The forearm links elbow and wrist, 920 mm apart. Datum: the elbow axis and the forearm's middle plane; "near" is toward the lower arm, which leaves 45 mm on that side.

Elbow: a reducer with a 238 mm flange seats 6 mm to the far side, its 202 mm spigot pointing far, 14 mm long. A bearing journal meets the forearm 41 mm to the far side, with a 202 mm pilot 11 mm long. Twelve M10 screws on a 220 mm circle pass through to the journal. Both pilots carry O-rings. To set the elbow to zero, a 6 mm pin goes through the lower arm into the forearm's near side, 143 mm out on the centre line.

Wrist: two taper roller bearings, 62 × 18 mm, 12 mm apart, with 7 mm seals, in a fork 70 mm wide.

Peak load is 4.2 kN across the wrist end. When raised, the forearm meets a 40 mm buffer 159 mm out, 64 mm to the far side, 23 mm above the centre line, with 24 kN. When folded, its underside meets a like buffer on the lower arm, 170 mm out and 19 mm to the near side, also with 24 kN. A 20 mm cable bundle runs inside. 200 a year.

Every kilogram here is lifted by two drives, so I make a hollow box in A356-T6. It is sand cast flat with cores, which suits 200 a year.

The box tapers from 204 mm deep near the elbow to 68 mm at the wrist, as the bending moment does. Webs are 10 mm thick, top and bottom 12 mm. At the larger core hole, 217 mm out, 4.2 kN × 703 mm bends it with about 15 MPa, which this alloy bears for good. Two cross holes, 66 and 32 mm, and two 36 mm cable ports hold the core.

The elbow drum is 264 mm across at its middle and 82 mm wide. One 202.15 mm bore takes both pilots, with a lead-in at each end for the O-rings. A lug on the far side meets the buffer, and a solid post behind it ties both webs together. The folding buffer presses on the underside beside the near web; even if 40 mm of that web took it all, 24 kN on 10 × 40 mm is 60 MPa, well under the alloy's yield. The wrist bore runs straight through at 61.96 mm; two circlip grooves set the bearings apart.

CAD program (CadQuery, mm):

```python
"""Forearm. X runs from the elbow axis to the wrist, Z toward the lower arm; the middle plane is at Z = 136, and -Y is up."""

import math
import cadquery as cq

FOREARM_LENGTH = 920
W_FOREARM = 136  # middle plane of forearm, wrist and flange
STOCK, DRAFT = 3, 1.5  # machining stock and draft of the castings
SMALL_BLEND = 2.5
GRIP = 0.01
WIDE_PLAY = 0.15  # between a milled pilot over 130 across and its bore
EDGE = 0.5  # lead-in chamfer
RING_LEAD = (2 * math.tan(math.radians(30)), 2)  # width and length of the lead-in where an O-ring enters a bore
MARK_D = 6  # a pin through two such reamed holes sets an axis to zero
CLEARANCE = 11  # for the M10 case screws
DOWN = (0, 0, -1)

J3_FLANGE_D, J3_SPIGOT_D, J3_PCD, J3_SCREWS = 238, 202, 220, 12
ELBOW_MARK_R = 143
W_J3_SEAT = 130
DRUM_R, DRUM_WIDTH, TIP_R, TIP_WIDTH, FOREARM_WALL = 131, 82, 46, 64, 10
FOREARM_ROWS = [(70, 102, 39, 31), (905, 34, 30, 27.5)]  # X, half depth, half width of the flanges and of the web
FOREARM_ROOM = (96, 872)
FOREARM_WINDOWS = [(217, 66), (748, 32)]
FOREARM_INLET, FOREARM_OUTLET, INLET_D = (166, 46), (800, 0), 36  # harness ports in the far side
W_DRUM = (W_FOREARM - DRUM_WIDTH / 2, W_FOREARM + DRUM_WIDTH / 2)
W_TIP = (W_FOREARM - TIP_WIDTH / 2, W_FOREARM + TIP_WIDTH / 2)
AT_TIP = (FOREARM_LENGTH, 0)
PIVOT_BEARING = (35, 62, 18)
PIVOT_CLIP = (65, 2, 2.15)
PIVOT_SPAN = 12
CLIP_SEAT = PIVOT_SPAN / 2 - PIVOT_CLIP[1]  # each cup pushes its ring against the groove's inner wall
PIVOT_GROOVES = [W_FOREARM - CLIP_SEAT - PIVOT_CLIP[2], W_FOREARM + CLIP_SEAT]
W_INLET = W_FOREARM - 32


def forearm_row(x):
    (x0, *a), (x1, *b) = FOREARM_ROWS
    return [u + (v - u) * (x - x0) / (x1 - x0) for u, v in zip(a, b)]


RISE_LUG = (42, 35, 4)
RISE_LUG_AT = (159, -5.5)
W_RISE_LUG = 52
LUG_POST = [(120, -30), (180, -30), (180, 18), (120, 18)]  # it ties both webs together under the lug


def disc(at, r, start, end):
    """A cylinder along Z between two levels."""
    return cq.Workplane("XY", origin=(*at, start)).circle(r).extrude(end - start)


def spun(*points):
    """A solid of revolution about Z through (r, z)."""
    return cq.Workplane("XZ").polyline(points).close().revolve(360, (0, 0, 0), (0, 1, 0))


def boss(at, r, half, edge):
    """A round cast boss along Z, with draft each way from the middle plane."""
    end = r - half * math.tan(math.radians(DRAFT))
    body = spun((0, -half), (end, -half), (r, 0), (end, half), (0, half))
    return body.faces("|Z").edges().fillet(edge).translate((*at, W_FOREARM))


def forearm_section(x):
    """A box whose top and bottom stand out as flanges."""
    depth, flange, web = forearm_row(x)
    quarter = [(depth - 1, flange), (depth - 9, flange), (depth - 12, web)]
    half = [*[(y, -z) for y, z in reversed(quarter)], (depth, 0), *quarter]
    points = [(s * y, s * z) for s in (1, -1) for y, z in half]
    return (
        cq.Sketch()
        .polygon([*points, points[0]])
        .vertices()
        .filter(lambda v: abs(abs(v.X) - (depth - 1)) < 0.01)
        .fillet(2)
        .reset()
        .vertices()
        .filter(lambda v: abs(abs(v.X) - (depth - 12)) < 0.01)
        .fillet(SMALL_BLEND)
        .reset()
    )


def room_section(x):
    depth, _, web = forearm_row(x)
    return (
        cq.Sketch()
        .rect(2 * (depth - FOREARM_WALL - 2), 2 * (web - FOREARM_WALL))
        .vertices()
        .fillet(6)
        .reset()
    )


def lofted(section, start, end):
    """A straight loft along X between two sections."""
    return (
        cq.Workplane("YZ", origin=(start, 0, W_FOREARM))
        .placeSketch(section(start), section(end).moved(cq.Location((0, 0, end - start))))
        .loft(ruled=True)
    )


def forearm_outside():
    forearm = (
        lofted(forearm_section, FOREARM_ROWS[0][0], FOREARM_ROWS[1][0])
        .union(boss((0, 0), DRUM_R + 1, DRUM_WIDTH / 2 + STOCK, 5))
        .union(boss(AT_TIP, TIP_R + 0.5, TIP_WIDTH / 2 + STOCK, 4))
    )
    root, end = W_FOREARM - 24, W_INLET - STOCK
    end_r = 26 - (root - end) * math.tan(math.radians(DRAFT))
    for x, y in (FOREARM_OUTLET, FOREARM_INLET):
        port = spun((0, end), (end_r, end), (26, root), (0, root)).translate((x, y, 0))
        # the blend runs where the port meets the web
        around = cq.selectors.BoxSelector((x - 28, y - 28, end + 1), (x + 28, y + 28, root - 0.5), boundingbox=True)
        forearm = forearm.union(port).edges(around).fillet(SMALL_BLEND)
    width, height, r = RISE_LUG
    lug = (
        cq.Workplane(cq.Plane((*RISE_LUG_AT, root), (1, 0, 0), DOWN))
        .placeSketch(cq.Sketch().rect(width, height).vertices().fillet(r).reset())
        .extrude(root - W_RISE_LUG, taper=DRAFT)
    )
    return forearm.union(lug)


def forearm_room():
    """The hollow, with its two cross holes."""
    post = (
        cq.Workplane("XY", origin=(0, 0, W_DRUM[0]))
        .polyline(LUG_POST)
        .close()
        .extrude(DRUM_WIDTH)
        .edges("|Z and >X")
        .fillet(6)
    )
    room = lofted(room_section, *FOREARM_ROOM).cut(disc((0, 0), DRUM_R + 3, *W_DRUM)).cut(post)
    for at, d in FOREARM_WINDOWS:
        window = spun((0, -55), (d / 2 - 1, -55), (d / 2, -30), (d / 2, 30), (d / 2 - 1, 55), (0, 55))
        room = room.union(window.translate((at, 0, W_FOREARM)))
    return room


def drum_bore():
    """The recess and the bore for the elbow reducer, with lead-ins for its O-ring."""
    low, high = W_DRUM
    recess, bore = (J3_FLANGE_D + 6) / 2, (J3_SPIGOT_D + WIDE_PLAY) / 2
    width, length = RING_LEAD
    return spun(
        (0, high + 1),
        (recess + EDGE, high + 1),
        (recess + EDGE, high),
        (recess, high - EDGE),
        (recess, W_J3_SEAT),
        (bore + width, W_J3_SEAT),
        (bore, W_J3_SEAT - length),
        (bore, low + length),
        (bore + width, low),
        (bore + width, low - 1),
        (0, low - 1),
    )


def tip_bore():
    low, high = W_TIP
    r = PIVOT_BEARING[1] / 2 - 2 * GRIP
    return spun(
        (0, high + 1),
        (r + EDGE, high + 1),
        (r + EDGE, high),
        (r, high - EDGE),
        (r, low + EDGE),
        (r + EDGE, low),
        (r + EDGE, low - 1),
        (0, low - 1),
    ).translate((*AT_TIP, 0))


def inlet_bore(at):
    r = INLET_D / 2
    return spun(
        (0, W_INLET - 1),
        (r + EDGE, W_INLET - 1),
        (r + EDGE, W_INLET),
        (r, W_INLET + EDGE),
        (r, W_INLET + 16),
        (0, W_INLET + 16),
    ).translate((*at, 0))


def forearm_mark():
    """A blind hole as a jig's twist drill and reamer leave it."""
    r, core, depth = MARK_D / 2, MARK_D / 2 - 0.1, 12
    end = depth + 0.5
    return spun(
        (0, 1),
        (r + 0.3, 1),
        (r + 0.3, 0),
        (r, -0.3),
        (r, -depth),
        (core, -depth),
        (core, -end),
        (0, -end - core / math.tan(math.radians(118 / 2))),
    ).translate((ELBOW_MARK_R, 0, W_FOREARM + FOREARM_ROWS[0][3] - 0.3))


case_screws = (
    cq.Workplane("XY", origin=(0, 0, W_DRUM[0] - 1))
    .polarArray(J3_PCD / 2, 0, 360, J3_SCREWS)
    .circle(CLEARANCE / 2)
    .extrude(W_J3_SEAT - W_DRUM[0] + 2)
)

forearm = forearm_outside().cut(forearm_room())

# the stock over the faces of the drum, the tip and the harness ports
for at, r, (low, high) in (((0, 0), DRUM_R + 2, W_DRUM), (AT_TIP, TIP_R + 2, W_TIP)):
    forearm = forearm.cut(disc(at, r, high, high + STOCK + 2)).cut(disc(at, r, low - STOCK - 2, low))
for at in (FOREARM_INLET, FOREARM_OUTLET):
    forearm = forearm.cut(disc(at, 29, W_INLET - STOCK - 2, W_INLET)).cut(inlet_bore(at))

forearm = forearm.cut(drum_bore()).cut(case_screws).cut(tip_bore()).cut(forearm_mark())

groove, _, width = PIVOT_CLIP
for w in PIVOT_GROOVES:
    forearm = forearm.cut(disc(AT_TIP, groove / 2, w, w + width))

result = forearm
```
